Each drawer carries two microplates, 127.76 x 85.48 mm, out of a covered stack to a robot's needle. It runs in two facing grooves 5.4 mm high, whose floors are 145 mm apart and whose lips leave 137 mm. The grooves run from 2 to 272 mm behind the stack's front, and a steel back wall closes the stack at 294.5 mm.

Measured from the middle of the drawer's front edge, the plates' centres lie 55 and 144 mm back. A front panel is held by M3 screws 63.5 mm left and 59 mm right. A 3 x 4 mm magnet at the rear edge holds the drawer shut. A fixed screw tip, 66 mm right of the middle, 22 mm behind the stack's front and 6 mm above the drawer's mid-plane, must stop it after 216 mm. Full plates weigh up to 0.3 kg each, and needle and guide press with 8 N on the front row, 23.5 mm back. 1,200 a year.

A flat plate that is its own runner needs no rails: 144.4 mm wide and 5 mm thick, it slides in the grooves with 0.3 mm of side play each way. It is milled from 6061 plate.

The nests are 0.6 mm larger than the microplates and 3.5 mm deep. Their floors are cut away to a ledge 6.3 mm wide and 1.5 mm thick, and a third opening lightens the rear.

Open, the drawer hangs on its last 76 mm. At the rear nest's far edge, the 8 N of the needle, the plates and the front panel bend it by about 2.1 N m. The two side strips with their ledges have a section modulus of about 77 mm³, so 27 MPa. The front row sags by about 1.3 mm under the 8 N, and the 0.4 mm of play in the grooves lets it drop by another 1 mm; the needle's depth has to allow for that.

An M4 hole 242.5 mm back and 64.5 mm right of the middle takes a screw whose head meets the stop. Its 7 mm head ends 0.5 mm short of the groove's lip, so 0.2 mm remains when the 0.3 mm of side play is used up, and it overlaps the stop's tip by 2 mm. At 64.8 mm the head would end only 0.2 mm short of the lip, and rub on it. The front edge is tapped M3, 9 mm deep, and a 3.1 mm hole at the rear holds the magnet. With a length of 294 mm, 0.5 mm remains to the back wall.

The part in FreeCAD (millimetres):

```python
"""Drawer."""

import FreeCAD as App
import Part
from FreeCAD import Vector

UP = Vector(0, 0, 1)
FRONT = Vector(0, -1, 0)
BACK = Vector(0, 1, 0)
PITCH = {2: 0.4, 2.5: 0.45, 3: 0.5, 4: 0.7, 5: 0.8, 6: 1, 10: 1}  # ISO metric; M10 is fine
CORE = {2: 1.6, 2.5: 2.05, 3: 2.5, 4: 3.3, 5: 4.2, 6: 5, 10: 9}
DRAWER_STROKE = 216
DRAWER_T = 5
DRAWER_W = 144.4
DRAWER_L = 294
STUDS = ((-63.5, 13), (59, 10))  # place and diameter
NESTS = (55, 144)
PLATE = (127.76, 85.48, 14.4)
NEST_Z = -1
RUNNER_Y = 137
RUNNER_SCREWS = (-115, 115)
CATCH = (64.5, RUNNER_Y + RUNNER_SCREWS[0] + 4.5 + DRAWER_STROKE)  # it meets the tip of the runner's front screw, and its head stays clear of the groove's lip


def about(size, middle=0):
    return (middle - size / 2, middle + size / 2)


def block(xs, ys, zs, r):
    """A box between those limits, its upright edges rounded by r."""
    box = Part.makeBox(xs[1] - xs[0], ys[1] - ys[0], zs[1] - zs[0], Vector(xs[0], ys[0], zs[0]))
    upright = [e for e in box.Edges if abs(e.Vertexes[0].Z - e.Vertexes[1].Z) > 1e-6]
    return box.makeFillet(r, upright)


def drill(shape, d, places, way, depth):
    """Holes in a face that looks along way."""
    for p in places:
        shape = shape.cut(Part.makeCylinder(d / 2, depth, Vector(*p), way * -1))
    return shape


def tap(shape, d, places, way, depth):
    """Blind threads, drilled two pitches deeper."""
    shape = drill(shape, d, places, way, depth)
    return drill(shape, CORE[d], places, way, depth + 2 * PITCH[d])


top = DRAWER_T / 2
drawer = block(about(DRAWER_W), (0, DRAWER_L), about(DRAWER_T), 2)
for y in NESTS:  # each takes one ANSI/SLAS microplate
    drawer = drawer.cut(block(about(PLATE[0] + 0.6), about(PLATE[1] + 0.6, y), (NEST_Z, top), 2.2))
    drawer = drawer.cut(block(about(PLATE[0] - 12), about(PLATE[1] - 12, y), (-top, NEST_Z), 6))
drawer = drawer.cut(block(about(PLATE[0] - 12), (201, DRAWER_L - 14), (-top, top), 6))
drawer = drill(drawer, 4, [(*CATCH, top)], UP, DRAWER_T)
drawer = tap(drawer, 3, [(x, 0, 0) for x, _ in STUDS], FRONT, 9)
drawer = drill(drawer, 3.1, [(0, DRAWER_L, 0)], BACK, 3.5)

result = drawer
Part.show(result)
```
